- 100,000 a year, for a robot that clings to windows on two turning discs.
- The ring carries a wiping cloth and fits on a disc, so that the user can change it by hand, at any angle, without looking.
- Datum: glass at z = 0; radii from the disc's axis.
- Disc: lower edge at z = 4.8 mm; outside radius 58 with its crest at z = 10.2; above that it narrows to 57.2 at z = 10.9 and ends at z = 12.5. The inside radius of this skirt is 55.6 at the lower edge and 55.45 at z = 10.7, where the underside of the disc's web lies. Eight radial spokes inside it, 2 mm thick, end in pointed edges at z = 4.8.
- Cloth: 3 mm thick on the glass, 147 mm across outside, wrapped round the edge. Its hem returns to radius 61 with its underside at z = 11.
- Torque 2.1 N m, both ways. Suction acts through the middle 100 mm, which must stay open.
- Wet, with household cleaner.

Catches hold the ring without tools. They must bend every time the cloth is washed, and polypropylene stands that when wet. The ring is injection moulded.

A flat land 1.8 mm thick, from a 105 mm bore outward, presses the cloth on the glass and seals the suction. Its edge turns up at R4 so that the cloth bends gently, and 24 ribs hold up the hem.

A low wall centres the ring on the disc with 0.15 mm of play. In four gaps of this wall stand catches 8 mm wide, which hook 0.5 mm inside the disc's crest. The land is closed beneath the hooks, so a plain two-part mould would tear them. The steel behind the catches must first draw back 8 mm; then the ring is pushed off the core, and the catches bend outward by the hooks' 0.65 mm.

For torque there are 64 dogs at radius 54, with 2.3 mm between them for the 2 mm spokes. Their pointed tops turn the ring until the spokes drop in, so it goes on at any angle. Eight spokes share 2.1 N m: about 5 N each. Below, 48 small points grip the cloth.

The part in CadQuery (millimetres):

```python
"""Pad ring. Carries the cloth and snaps over the disc's skirt."""

import math
import cadquery as cq

WALL = 2
RIB = 1.4
DRAFT = 1
FINE_DRAFT = 0.6
PAD_R = 73.5
PAD_HIGH = 14
CLOTH = 3
HEM_R = 61
DISC_R, DISC_TOP, DISC_CREST, DISC_BOTTOM, SPOKES = 58, 12.5, 10.2, 4.8, 8
RING_BORE_R, RING_RIBS, RING_TEETH = 52.5, 24, 48
DOGS = 8 * SPOKES
DOG_R = 54
DOG_FLANK = 3
DOG_POINT = 2.1
CATCHES, CATCH_WIDE, CATCH_DEEP = 4, 8, 0.5


def turned(points):
    """Revolves an outline of (radius, height) about the upright axis."""
    return cq.Workplane("XZ").polyline(points).close().revolve(360, (0, 0, 0), (0, 1, 0))


def hoop(inner, outer, root, tip):
    """A round wall with draft on both faces."""
    lean = abs(tip - root) * math.tan(math.radians(DRAFT))
    return turned([(inner - lean, root), (outer + lean, root), (outer, tip), (inner, tip)])


def spokes(inner, outer, thick, count, root, tip, draft=FINE_DRAFT):
    """Radial bars from the height root up to the height tip, narrowing toward the tip."""
    return (
        cq.Workplane("XY", origin=(0, 0, root))
        .polarArray((inner + outer) / 2, 0, 360, count)
        .rect(outer - inner, thick)
        .extrude(tip - root, taper=draft)
    )


r, bend, wall = PAD_HIGH / 2 - CLOTH, PAD_R - PAD_HIGH / 2, DISC_BOTTOM - CLOTH
seat = DISC_R + 0.15
diagonal = math.sqrt(0.5)
ring = (
    cq.Workplane("XZ")
    .moveTo(bend, DISC_BOTTOM)
    .lineTo(RING_BORE_R, DISC_BOTTOM)
    .lineTo(RING_BORE_R, CLOTH)
    .lineTo(bend, CLOTH)
    .threePointArc((bend + r * diagonal, CLOTH + r - r * diagonal), (bend + r, CLOTH + r))
    .lineTo(bend + r - wall, CLOTH + r)
    .threePointArc(
        (bend + (r - wall) * diagonal, CLOTH + r - (r - wall) * diagonal),
        (bend, DISC_BOTTOM),
    )
    .close()
    .revolve(360, (0, 0, 0), (0, 1, 0))
)

# pilot wall, and in its gaps the catches: 60 N pull the ring off, a quarter of that peels it
ring = ring.union(hoop(seat, seat + 1.2, DISC_BOTTOM, DISC_BOTTOM + 3))
ring = ring.cut(spokes(seat - 1, seat + 2, CATCH_WIDE + 2.6, CATCHES, DISC_BOTTOM, DISC_BOTTOM + 4, 0))
barb = DISC_R - CATCH_DEEP
catches = turned([
    (seat - 0.05, DISC_BOTTOM),
    (seat + 1.25, DISC_BOTTOM),
    (seat + 1.15, DISC_TOP),
    (seat + 0.2, DISC_TOP),
    (barb, DISC_CREST + 1),
    (barb, DISC_CREST + 0.6),
    (seat, DISC_CREST),
]).intersect(spokes(seat - 2, seat + 3, CATCH_WIDE, CATCHES, DISC_BOTTOM, DISC_TOP))
ring = ring.union(catches)

# teeth that drive the cloth
tooth = cq.Solid.makeCone(0.45, 0.8, 0.7, pnt=cq.Vector(0, 0, CLOTH - 0.7))
teeth = (
    cq.Workplane("XY")
    .polarArray(HEM_R, 0, 360, RING_TEETH)
    .eachpoint(lambda loc: tooth.moved(loc), True)
)
ring = ring.union(teeth)

# pointed dogs: they turn the ring until the disc's spokes drop between them, however it is put on
half, shoulder = (2 * DOG_R * math.tan(math.pi / DOGS) - WALL - 0.3) / 2, DISC_BOTTOM + DOG_FLANK
dog = (
    cq.Workplane("YZ", origin=(DOG_R - 1, 0, 0))
    .polyline([
        (-half, DISC_BOTTOM),
        (half, DISC_BOTTOM),
        (half - 0.05, shoulder),
        (0, shoulder + DOG_POINT),
        (0.05 - half, shoulder),
    ])
    .close()
    .extrude(3)
    .val()
)
dogs = (
    cq.Workplane("XY")
    .polarArray(0, 180 / DOGS, 360, DOGS)
    .eachpoint(lambda loc: dog.moved(loc), True)
)
ring = ring.union(
    turned([
        (DOG_R - 0.15, DISC_BOTTOM),
        (DOG_R + 1.3, DISC_BOTTOM),
        (DOG_R + 1.2, DISC_TOP),
        (DOG_R - 0.05, DISC_TOP),
    ]).intersect(dogs)
)

# ribs under the hem
ribs = spokes(
    HEM_R - 0.3, bend + r - 0.8, RIB, RING_RIBS, DISC_BOTTOM - 0.2, PAD_HIGH - CLOTH
).cut(
    turned([
        (bend - 0.2, PAD_HIGH - CLOTH + 0.1),
        (bend + r, CLOTH + r + 0.4),
        (PAD_R, PAD_HIGH),
    ])
)
ring = ring.union(ribs)

result = ring
```
